- Holds a scale's electronics outside its slotted housing and tows the optical carriage inside.
- Datum: x from the head's middle, y into the slot from the housing's face, z from the mounting plane.
- Slot: middle z 10.5, throat 9.4 mm, closed by rubber lips. Chamber y 8.4–25.8, z 2–19. Glass from y 15, z 12–14.
- Carriage: front y 9.3, edge rollers' front y 9.0; end tongues to x −31.8 and 19.8, back y 14.7, top z 8.3. Ten fine wires run to it.
- Spring wire, 0.9 mm, along y 12.8, z 5.4, pushing 1.9 N; clamped near x 27.5.
- Bracket: M4 at x ±30, either under the head (y −15.5) or in front of it.
- Circuit board 45 × 14.4 mm; lid on top at z 17.
- Cable gland M5 × 0.5 at the +x end, y −9.8, z 10.5; 50 N tug.
- Transport spacers peg and screw to both ends.
- Knocks, coolant. 10,000 a year.

Box, blade and arm have to be one stiff piece, so the body is die-cast in zinc, parted through the blade at z 10.5, then drilled, tapped and chromed.

The box is 71 × 21 × 17 mm, 1.5 mm off the housing, with long walls of about 2.4 mm at their thinnest beside the board's cavity. M4 bolts pass through it, or screws enter tapped holes in its front. Those run into the bolt holes, so only one set can be used.

The blade is 36.5 mm long and 2.5 mm thick with 0.7 mm tips, to part the lips gently. Its 1.5 mm wire hole leaves 0.5 mm each side.

The arm is 66 mm long, with a gap in the middle where the wires turn. Two hooked fingers hold the carriage's tongues with 0.8 mm of play. Their horns reach z 18 and touch the chamber's roof after 1.0 mm, while the fingers are 1.5 mm from the glass. A V groove in a pad sets the spring's direction.

CAD program (FreeCAD, mm):

```python
"""Head body."""

import FreeCAD as App
import Part
from FreeCAD import Vector
from math import cos, degrees, radians, sin, sqrt, tan

THICK = 21
MID = THICK / 2
HEAD_L = 71
HEAD_W = 21
HEAD_GAP = 1.5
BODY_H = 17
HEAD_Y = -HEAD_GAP - HEAD_W / 2
HEAD_FRONT = -HEAD_GAP - HEAD_W
BOLTS = [(-30, -15.5), (30, -15.5)]  # M4 bolts to the machine
FRONT_HOLES = [(x, z) for x, _ in BOLTS for z in (6.1, 13.3)]  # M4, for a bracket
LID_SCREWS = [(-31, -5.2), (31, -5.2)]
CAVITY_L, CAVITY_W, FLOOR_T = 47, 16, 2.5
BOARD_Z = 8
BOARD_SCREWS = [(-19, 3.5), (19, -3.5)]  # from the board's middle
BOSS_D = 4.6  # for the boards' screws
BLADE_L, BLADE_FLAT, BLADE_T, BLADE_TIP, BLADE_END = 42, 20, 2.5, 0.7, 5.1
RIBBON_HOLE_D = 1.5
RIBBON_HOLE_L = 9
ARM_L, ARM_Y, ARM_W, ARM_T, ARM_BAY = 66, 4.6, 2.4, 4, 8  # 2 mm clear of the carriage, so that the head lands on the housing first; the wires turn in the bay
FINGER_T, TOE_T, KEEPER_PLAY = 2.5, 1.4, 0.8  # a hooked finger at each end keeps the carriage on the ball at the spring's tip
HORN_Y, HORN_W, HORN_TOP = 9.3, 3, 18  # the fingers' horns meet the housing before the arm can meet the glass
POCKET_Y, POCKET_L, POCKET_W, POCKET_DEEP = -8.8, 7, 3.6, 7
NUT_DEEP, LID_TAP, BOARD_TAP = 3.3, 7, 4.8
CABLE_Y = -9.8
DRAFT, CORE_DRAFT = 1, 2
WIRE_D = 0.9
HOOK_R = 1.7
HOOK_X = 30.5
BALL_Y = 12.8
BALL_Z = 5.4
CLAMP_X, CLAMP_Y, PAD_W, PAD_Z = 27.5, BALL_Y - HOOK_R, 5.8, BALL_Z + 0.1
TRUCK_X = -6  # from the head's middle
TRUCK_L = 45
SPINE_BACK = 14.7
TRUCK_Z = 7
TONGUE_L, TONGUE_TOP = KEEPER_PLAY + FINGER_T, 8.3  # lies under a finger
PEG_L = 1.8
PEG_Y = -3.8
PEG_PITCH = 8
PEG_HOLE_D = 2.45
SPACER_SCREW = (-5.2, 2.4)
SPACER_TAP = 6.5
SPIGOT_D = 5
SPIGOT_PITCH = 0.5
SPIGOT_L = 6.5
CORE_HOLE_D = 3.3
GLAND_D, GLAND_DEEP = SPIGOT_D - SPIGOT_PITCH, 9.8  # to the seat of the cable's rubber bush, which is the drill's point
TAP_DRILL = {2: 1.6, 2.5: 2.05, 3: 2.5, 4: 3.3}


def span(x0, x1, y0, y1):
    """Corners of a rectangle."""
    return [(x0, y0), (x1, y0), (x1, y1), (x0, y1)]


def cone(d0, d1, height, origin, direction):
    """A cone that starts at the origin with d0 and ends with d1."""
    return Part.makeCone(d0 / 2, d1 / 2, height, Vector(*origin), Vector(*direction))


def edges_at(shape, z):
    """The edges that lie level at z."""
    return [e for e in shape.Edges if all(abs(v.Z - z) < 1e-6 for v in e.Vertexes)]


def drafted(points, z, height, taper, radii=None):
    """A prism from z over a counterclockwise outline, narrowing by the taper; radii round its corners."""
    up, lift = Vector(0, 0, 1), Vector(0, 0, height)
    inset = abs(height) * tan(radians(taper))
    radii = radii or [0] * len(points)
    corners = [Vector(x, y, z) for x, y in points]
    rails, rounds = [], []
    for i, p in enumerate(corners):
        a = (p - corners[i - 1]).normalize()
        b = (corners[(i + 1) % len(corners)] - p).normalize()
        inward = up.cross(a + b) * (1 / (1 + a.dot(b)))
        if radii[i] == 0:
            rail = (p, p + inward * inset + lift)
            rails.append((rail, rail))
            rounds.append([])
            continue
        r = radii[i] if a.cross(b).z > 0 else -radii[i]  # negative in an inside corner
        centre = p + inward * r
        start, end = [
            (centre - up.cross(d) * r, centre - up.cross(d) * (r - inset) + lift) for d in (a, b)
        ]
        rails.append((start, end))
        rounds.append([Part.makeLine(*start).revolve(centre, a.cross(b), degrees(a.getAngle(b)))])
    sides = []
    for corner, (_, p), (q, _) in zip(rounds, rails, rails[1:] + rails[:1]):
        sides += [*corner, Part.Face(Part.makePolygon([p[0], q[0], q[1], p[1], p[0]]))]
    caps = [
        Part.Face(Part.Wire([e for side in sides for e in edges_at(side, level)]))
        for level in (z, z + height)
    ]
    return Part.makeSolid(Part.makeShell(sides + caps))


def hook_line(x):
    """The centre line of the spring's groove: from x along the long leg, round the bend behind the clamp screw, and back to x along the short leg."""
    long_end = Vector(HOOK_X, BALL_Y, BALL_Z)
    bend = Vector(HOOK_X + HOOK_R, BALL_Y - HOOK_R, BALL_Z)
    short_end = Vector(HOOK_X, BALL_Y - 2 * HOOK_R, BALL_Z)
    return Part.Wire(
        [
            Part.makeLine(Vector(x, BALL_Y, BALL_Z), long_end),
            Part.Arc(long_end, bend, short_end).toShape(),
            Part.makeLine(short_end, Vector(x, BALL_Y - 2 * HOOK_R, BALL_Z)),
        ]
    )


def cast_head_body():
    pad_x = CLAMP_X - PAD_W / 2
    fingers = [TRUCK_X - TRUCK_L / 2 - TONGUE_L, TRUCK_X + TRUCK_L / 2 + KEEPER_PLAY]
    lower, upper = MID * tan(radians(DRAFT)), (BODY_H - MID) * tan(radians(DRAFT))
    section = [
        Vector(-HEAD_L / 2, y, z)
        for y, z in (
            (HEAD_FRONT + lower, 0),
            (-HEAD_GAP - lower, 0),
            (-HEAD_GAP, MID),
            (-HEAD_GAP - upper, BODY_H),
            (HEAD_FRONT + upper, BODY_H),
            (HEAD_FRONT, MID),
        )
    ]
    body = Part.Face(Part.makePolygon([*section, section[0]])).extrude(Vector(HEAD_L, 0, 0))

    # cavity and board bosses
    cavity_deep = BODY_H - FLOOR_T
    cavity = drafted(
        span(-CAVITY_L / 2, CAVITY_L / 2, -CAVITY_W / 2, CAVITY_W / 2), 0, cavity_deep, 1.5, [1.5] * 4
    )
    cavity = cavity.makeFillet(0.6, edges_at(cavity, cavity_deep))
    cavity.rotate(Vector(0, 0, 0), Vector(1, 0, 0), 180)
    cavity.translate(Vector(0, HEAD_Y, BODY_H))
    body = body.cut(cavity)
    for x, y in BOARD_SCREWS:
        body = body.fuse(cone(BOSS_D + 0.4, BOSS_D, BOARD_Z - FLOOR_T, (x, HEAD_Y + y, FLOOR_T), (0, 0, 1)))

    # blade and arm
    half = [(BLADE_L / 2, 0), (BLADE_FLAT / 2, BLADE_T / 2), (-BLADE_FLAT / 2, BLADE_T / 2)]
    blade = drafted(
        [*half, *[(-x, -z) for x, z in half]], 0, BLADE_END + HEAD_GAP + 1, 0, [BLADE_TIP / 2, 20, 20] * 2
    )
    blade.rotate(Vector(0, 0, 0), Vector(1, 0, 0), 90)
    blade.translate(Vector(0, BLADE_END, MID))
    body = body.fuse(blade)
    # the blade's root
    root = []
    for edge in body.Edges:
        c = edge.CenterOfMass
        if abs(c.x) < BLADE_L / 2 and abs(c.y + HEAD_GAP) < 0.1 and abs(c.z - MID) < BLADE_T / 2 + 0.1:
            root.append(edge)
    body = body.makeFillet(0.5, root)
    left_arm = span(-ARM_L / 2, -ARM_BAY / 2, ARM_Y, ARM_Y + ARM_W)
    right_arm = [
        (ARM_BAY / 2, ARM_Y),
        (ARM_L / 2, ARM_Y),
        (ARM_L / 2, CLAMP_Y - HOOK_R),
        (pad_x, CLAMP_Y - HOOK_R),
        (pad_x, ARM_Y + ARM_W),
        (ARM_BAY / 2, ARM_Y + ARM_W),
    ]
    for outline in (left_arm, right_arm):
        for height in (ARM_T / 2, -ARM_T / 2):
            body = body.fuse(drafted(outline, MID, height, DRAFT, [0.6] * len(outline)))

    # fingers: a bridge over the carriage's tongue, a toe behind it, a rib and a horn
    toe = SPINE_BACK + KEEPER_PLAY
    for y0, y1, z in (
        (ARM_Y + 1, toe + TOE_T, TONGUE_TOP + KEEPER_PLAY),
        (toe, toe + TOE_T, TRUCK_Z),
        (ARM_Y + 1, HORN_Y + 1, MID + ARM_T / 2),
        (HORN_Y, HORN_Y + HORN_W, HORN_TOP),
    ):
        for x in fingers:
            body = body.fuse(drafted(span(x, x + FINGER_T, y0, y1), MID, z - MID, DRAFT))

    # pad with the spring's groove
    pad = span(pad_x, ARM_L / 2, CLAMP_Y - PAD_W / 2, CLAMP_Y + PAD_W / 2)
    body = body.fuse(drafted(pad, MID, PAD_Z - MID, DRAFT)).removeSplitter()
    r = WIRE_D / sqrt(2)
    groove = Part.makePolygon(
        [Vector(pad_x - 1, BALL_Y + y, BALL_Z + z) for y, z in ((r, 0), (0, r), (-r, 0), (0, -r), (r, 0))]
    )
    body = body.cut(hook_line(pad_x - 1).makePipeShell([groove], True, False))

    # bolt holes; nut pockets and lightening pockets underneath
    nut_r = 7.3 / 2 / cos(radians(30))
    for x, y in BOLTS:
        body = body.cut(cone(4.5, 4.8, BODY_H - MID, (x, y, MID), (0, 0, 1)))
        body = body.cut(cone(4.5, 4.8, MID - NUT_DEEP, (x, y, MID), (0, 0, -1)))
        nut = [(x + nut_r * cos(radians(a)), y + nut_r * sin(radians(a))) for a in range(30, 390, 60)]
        body = body.cut(drafted(nut, 0, NUT_DEEP, CORE_DRAFT))
        pocket = drafted(
            span(x - POCKET_L / 2, x + POCKET_L / 2, POCKET_Y - POCKET_W / 2, POCKET_Y + POCKET_W / 2),
            0,
            POCKET_DEEP,
            CORE_DRAFT,
            [1.2] * 4,
        )
        body = body.cut(pocket.makeFillet(0.6, edges_at(pocket, POCKET_DEEP)))

    # cable port, its blind twin, and holes for the spacers' pegs
    for side, depth in ((1, (HEAD_L - CAVITY_L) / 2 + 1), (-1, 9.5)):
        body = body.cut(cone(4, CORE_HOLE_D, depth, (side * HEAD_L / 2, CABLE_Y, MID), (-side, 0, 0)))
        for k in (-1, 1):
            peg = Vector(side * HEAD_L / 2, PEG_Y, MID + k * PEG_PITCH / 2)
            body = body.cut(Part.makeCylinder(PEG_HOLE_D / 2, PEG_L + 0.3, peg, Vector(-side, 0, 0)))
    return body


body = cast_head_body()
for x, z in FRONT_HOLES:
    body = body.cut(
        Part.makeCylinder(4 / 2, BOLTS[0][1] - HEAD_FRONT, Vector(x, HEAD_FRONT, z), Vector(0, 1, 0))
    )
for d, depth in ((2.5, LID_TAP), (TAP_DRILL[2.5], LID_TAP + 1)):
    for x, y in LID_SCREWS:
        body = body.cut(Part.makeCylinder(d / 2, depth, Vector(x, y, BODY_H), Vector(0, 0, -1)))
for d, depth in ((2, BOARD_TAP), (TAP_DRILL[2], BOARD_TAP + 1)):
    for x, y in BOARD_SCREWS:
        body = body.cut(Part.makeCylinder(d / 2, depth, Vector(x, HEAD_Y + y, BOARD_Z), Vector(0, 0, -1)))
body = body.cut(Part.makeCylinder(2 / 2, BODY_H, Vector(CLAMP_X, CLAMP_Y, 0)))
for k in (-1, 1):
    for d, depth in ((2, SPACER_TAP), (TAP_DRILL[2], SPACER_TAP + 1.2)):
        body = body.cut(
            Part.makeCylinder(d / 2, depth, Vector(k * HEAD_L / 2, *SPACER_SCREW), Vector(-k, 0, 0))
        )
body = body.cut(
    Part.makeCylinder(RIBBON_HOLE_D / 2, RIBBON_HOLE_L + 1, Vector(0, BLADE_END, MID), Vector(0, -1, 0))
)
for d, depth in ((SPIGOT_D, SPIGOT_L + 1), (GLAND_D, GLAND_DEEP)):
    body = body.cut(Part.makeCylinder(d / 2, depth, Vector(HEAD_L / 2, CABLE_Y, MID), Vector(-1, 0, 0)))
body = body.cut(
    cone(GLAND_D, 0, GLAND_D / 2 / tan(radians(59)), (HEAD_L / 2 - GLAND_DEEP, CABLE_Y, MID), (-1, 0, 0))
)

result = body.removeSplitter()
Part.show(result)
```
